Datum: optical axis, and the top face of the arm's foot as z = 0.
- Holds the lamp that lights a toy microscope's specimen from below.
- The foot has a round opening of 28.8 mm. Its two halves close from the sides; each has a pocket, 6.2 mm wide and 2.2 mm high, centred at z = -4 and starting 14.9 mm from the axis.
- LED: 5 mm body, 5.8 mm flange 1 mm thick, 8.6 mm high overall, leads downward, 0.06 W.
- Diffuser: 13 mm across, rim 1.5 mm thick, domed 1.5 mm on top. It sits just above the LED.
- Light must reach an 8 mm hole in the stage overhead.
- A screw head under the stage comes down to z = 22.7.
- Dry room; children will poke at it.
- 100,000 a year.

The arm closes from both sides, so the housing needs no screws. Two lugs at its foot, 6 mm wide and 37.4 mm from tip to tip, reach 3.8 mm into the pockets and are trapped.

It is moulded in ABS as a hollow drum with 1.8 mm walls, open below for the core and the LED's leads. Twelve low ribs on the outside bring it to 28.3 mm, which leaves 0.25 mm all round in the opening.

Inside hangs a tube whose bore narrows from 5.3 to 5.1 mm. The LED is pushed up it until its flange meets the tube's end, which centres it on the axis and sets its height. Its tip then lies 0.4 mm below the diffuser.

The diffuser drops into a seat 13.16 mm across and 1.5 mm deep, flush with the top at z = 17. Its dome ends at 18.5, about 4 mm below the screw.

Both the LED and the diffuser fit loosely, so each is fixed with a drop of adhesive. Without it the diffuser would fall out when the microscope is turned over, and a child could swallow it.

CAD program (CadQuery, mm):

```python
"""Lamp housing."""

import cadquery as cq

DRAFT = 0.5
PLAY = 0.16
LAMP_R, LAMP_H, LAMP_LUG, LAMP_LED, DIFFUSER_D = 13.7, 16, -5, 6.5, 13
LUG_W, LUG_T, LED_D = 6, 2, 5  # lugs that the shells trap


def outline(points):
    """A polygon; a third number rounds that corner."""
    corners = [p[:2] for p in points]
    shape = cq.Sketch().polygon(corners + corners[:1])
    for x, y, radius in [p for p in points if len(p) == 3]:
        shape = shape.vertices(cq.selectors.NearestToPointSelector((x, y, 0))).fillet(radius).reset()
    return shape


def turned(*points):
    """A section of (radius, z) revolved about z."""
    return cq.Workplane("XZ").placeSketch(outline(points)).revolve(360, (0, 0, 0), (0, 1, 0))


r, bore = LAMP_R, LED_D / 2 + 0.15
base = cq.Workplane("XY", origin=(0, 0, LAMP_LUG))

# ribs
ribs = (
    base.polarArray(r - 2, 15, 360, 12)
    .rect(7, 1.5)
    .extrude(LAMP_H + 1 - LAMP_LUG, taper=DRAFT)
    .intersect(turned((0, LAMP_LUG), (r + 0.45, LAMP_LUG), (r + 0.15, LAMP_H + 0.4, 5), (0, LAMP_H + 0.4)))
)
body = turned((0, LAMP_LUG), (r, LAMP_LUG), (r - 0.3, LAMP_H, 4.6), (8.3, LAMP_H), (8, LAMP_H + 1), (0, LAMP_H + 1))
lugs = base.box(LUG_W, 2 * r + 10, LUG_T, centered=(True, True, False))
cavity = turned(
    (0, LAMP_LUG), (r - 1.8, LAMP_LUG), (r - 2.1, LAMP_H - 1.8, 2.8), (4.1, LAMP_H - 1.8), (4, LAMP_LED + 1), (bore, LAMP_LED + 1),
    (bore - 0.09, LAMP_H - 0.5), ((DIFFUSER_D + PLAY) / 2, LAMP_H - 0.5), ((DIFFUSER_D + PLAY) / 2, LAMP_H + 1), (0, LAMP_H + 1),
)

result = ribs.union(body).union(lugs).cut(cavity)
```
